Job: close the back of a robot's base, hold two cooling fans and the mains inlet, and keep fingers away from both.

Datum: middle of the lower edge, x to the machine's right, z up.
- The base's end is 780 × 160 mm with 10 mm radii at its upper corners; the panel should match it.
- M4 threads in the frame at x ±107 and ±300, z 22 and 147.2.
- Fans: 80 mm square, centred at x ±48, z 72, with M4 screws on a 71.5 mm square. They blow through the panel.
- Mains inlet: centred at x 290, z 70. It needs an opening of 27.5 × 32 mm and M3 screws 40 mm apart.
- An earth wire ends in an M4 lug at x 250, z 70.

The panel carries only these parts, about 0.2 kg. It is visible and stands indoors. Build rate is 200 a year.

Everything here lies in one plane, and eight screws tie the panel to the frame along two lines. A flat laser-cut sheet is enough, with no bends. I use DC01 steel, 1.21 mm thick.

The fan grilles are cut into the sheet, which saves two separate finger guards. Each has nine horizontal slots, 5 mm wide on an 8 mm pitch, so 5/8 of the height is open while a finger stays out. Their lengths follow a 74 mm circle inside the fan's frame.

The outline matches the base, with the same 10 mm upper corners. The inlet opening has 2 mm corner radii. Because mains wiring ends here, the panel gets its own earth point: an M4 hole beside the inlet with the paint masked off round it.

Outline and slots are brushed to a 0.3 mm break before powder coating, so no edge cuts a hand and the paint holds there.

The part in build123d (millimetres):

```python
"""Rear panel. ."""

import math
from build123d import *

REAR = (0, 1, 0)
FRONT = (0, -1, 0)


def both(half):
    return (-half, half)


def grid(xs, ys, zs):
    """Every combination of the given coordinates, each a number or several."""
    xs, ys, zs = (v if isinstance(v, (tuple, list)) else (v,) for v in (xs, ys, zs))
    return [(x, y, z) for x in xs for y in ys for z in zs]


def row(count, pitch, *middles):
    """Evenly spaced coordinates about each middle."""
    return [m + (k - (count - 1) / 2) * pitch for m in middles or (0,) for k in range(count)]


THIN = 1.21
DECK_T = 4.76
CLEAR = {3: 3.4, 4: 4.5, 5: 5.5, 6: 6.6, 8: 9}  # ISO 273 medium
COUNTERBORE = {3: 6.2, 4: 7.8, 5: 9.5, 6: 11}
SHEET_EDGE = 0.3  # the break that is brushed onto laser-cut edges
BASE_W = 780
BASE_H = 160
BASE_EDGE_R = 10
SIDE_SOLE_T = 8
CROSS_TOP = BASE_H - DECK_T
PAN_LIP_SCREW_Z = 14
PANEL_SCREW_XS, PANEL_SCREW_DROP = (*both(300), *both(107)), 8  # the rear panel on its cross member
FAN_W = 80
FAN_BOLTS = 71.5
FAN_XS = both(48)
FAN_Z = 72
INLET_AT, INLET_CUT, INLET_BOLTS = (290, 70), (27.5, 32), 40  # IEC 60320 C14 with fuse
PANEL_EARTH = (250, 0, 70)
CUT = Mode.SUBTRACT
UNDER_TOP = (Align.CENTER, Align.CENTER, Align.MAX)


def facing(point, out, along=None):
    """A place whose z points along out."""
    return Plane(origin=point, x_dir=along, z_dir=out).location


def drilled(d, depth, out, points):
    """Holes into the face that looks along out."""
    with Locations(*[facing(p, out) for p in points]):
        Cylinder(d / 2, depth, align=UNDER_TOP, mode=CUT)


def clearance(size, depth, out, points, sink=0):
    drilled(CLEAR[size], depth, out, points)
    if sink:
        drilled(COUNTERBORE[size], sink, out, points)


def deburr(sheet, t, edge):
    """Breaks both sides of a sheet's outline and slots; screw holes and the steps in bend reliefs stay square. An edge of 0 leaves it as cut."""
    if edge:
        cuts = sheet.faces().filter_by(lambda face: 2 * face.area < t * sum(e.length for e in face.edges()))
        skins = sheet.faces() - cuts
        rims = {e for e in cuts.edges() if not e.is_closed and (e.geom_type != GeomType.LINE or e.length > 3 * t)}
        chamfer([e for e in skins.edges() if e in rims], edge)


def prism(plane, corners, span, mode=Mode.ADD):
    """An outline of corners (u, v) or (u, v, radius), extruded between two offsets from its plane."""
    with BuildSketch(plane.offset(span[0])) as outline:
        Polygon(*[c[:2] for c in corners], align=None)
        for u, v, radius in (c for c in corners if len(c) == 3):
            fillet(outline.vertices().sort_by_distance((u, v, 0))[0], radius)
    extrude(outline.sketch, span[1] - span[0], dir=plane.z_dir, mode=mode)


def symmetric(half):
    """The right half of an outline, followed by its mirror image."""
    return [*half, *[(-c[0], *c[1:]) for c in reversed(half)]]


REAR_PANEL_SCREWS = grid(PANEL_SCREW_XS, THIN, (SIDE_SOLE_T + PAN_LIP_SCREW_Z, CROSS_TOP - PANEL_SCREW_DROP))
FAN_SCREWS = grid(row(2, FAN_BOLTS, *FAN_XS), THIN, row(2, FAN_BOLTS, FAN_Z))
INLET_SCREWS = grid(row(2, INLET_BOLTS, INLET_AT[0]), THIN, INLET_AT[1])
edge = SHEET_EDGE

with BuildPart() as panel:
    prism(Plane.XZ, symmetric([(BASE_W / 2, 0, 2), (BASE_W / 2, BASE_H, BASE_EDGE_R)]), (-THIN, 0))
    with BuildSketch(Plane.XZ):
        for rise in row(9, 8):
            with Locations(*[(x, FAN_Z + rise) for x in FAN_XS]):
                SlotOverall(round(2 * math.sqrt((FAN_W / 2 - 3) ** 2 - rise ** 2)), 5)
        with Locations(INLET_AT):
            RectangleRounded(*INLET_CUT, 2)
    extrude(amount=-THIN, mode=CUT)
    clearance(4, THIN, REAR, REAR_PANEL_SCREWS + FAN_SCREWS)
    clearance(3, THIN, REAR, INLET_SCREWS)
    clearance(4, THIN, FRONT, [PANEL_EARTH])
    deburr(panel, THIN, edge)

result = panel.part
```
